In a prosthetic knee, a damper's rod pushes on a fork of the aluminium knee head. This part joins rod and fork.

Positions are from the fork's middle plane:
- fork: outer faces at ±17 mm, slot 12.3 mm wide, holes 8 mm;
- rod: a PTFE-lined bush, 8 mm bore and 12 mm long, in the slot;
- walls of the shin at ±22 mm, which must not be touched.

The rod pushes with up to 7.4 kN and swings through about 120° at full bend, thousands of times a day in smaller arcs. The joint must come apart for service without damage to the head. Some damp gets in. Yearly need: 3,000.

The pin is both a beam and the bush's running surface. In double shear, 7.4 kN gives 74 MPa on 8 mm. Bending governs: with the load spread evenly over fork and bush, the moment is 3.7 kN x (10.85/2 + 12.3/4) mm, about 31 N m, or 620 MPa. That calls for a hardened steel, and the damp for a stainless one: 420, turned, hardened and ground to 7.98 mm.

Circlips hold it at both ends, so the head needs no thread and the pin pushes out either way. Their grooves are 7.6 mm in diameter and 0.9 mm wide. Each starts at the fork's outer face, outside the loaded length, so it does not weaken the pin where it bends.

Two millimetres past the groove centres bring the length to 38.9 mm, which leaves 2.5 mm to the wall on each side. The ends have 0.4 mm chamfers to enter bush and fork.

The part in CadQuery (millimetres):

```python
"""Crank pin."""

import cadquery as cq

SIDES = (1, -1)  # the pin's two ends
EDGE = 0.4  # lead-in on turned edges
HEAD_W = 34
PIN_D = 8
PIN_FIT = 0.02
CLIP_GROOVE_D = 7.6
CLIP_GROOVE_W = 0.9


def groove(d, z, width, outer):
    """The ring that cuts a groove from the outer diameter down to d, centred on z."""
    return cq.Workplane("XY", origin=(0, 0, z - width / 2)).circle(outer / 2 + 1).circle(d / 2).extrude(width)


CLIP_X = HEAD_W / 2 + CLIP_GROOVE_W / 2

pin = (
    cq.Workplane("XY")
    .cylinder(2 * (CLIP_X + 2), (PIN_D - PIN_FIT) / 2)
    .faces("<Z or >Z")
    .edges()
    .chamfer(EDGE)
)
for side in SIDES:
    pin = pin.cut(groove(CLIP_GROOVE_D, side * CLIP_X, CLIP_GROOVE_W, PIN_D))

result = pin
```
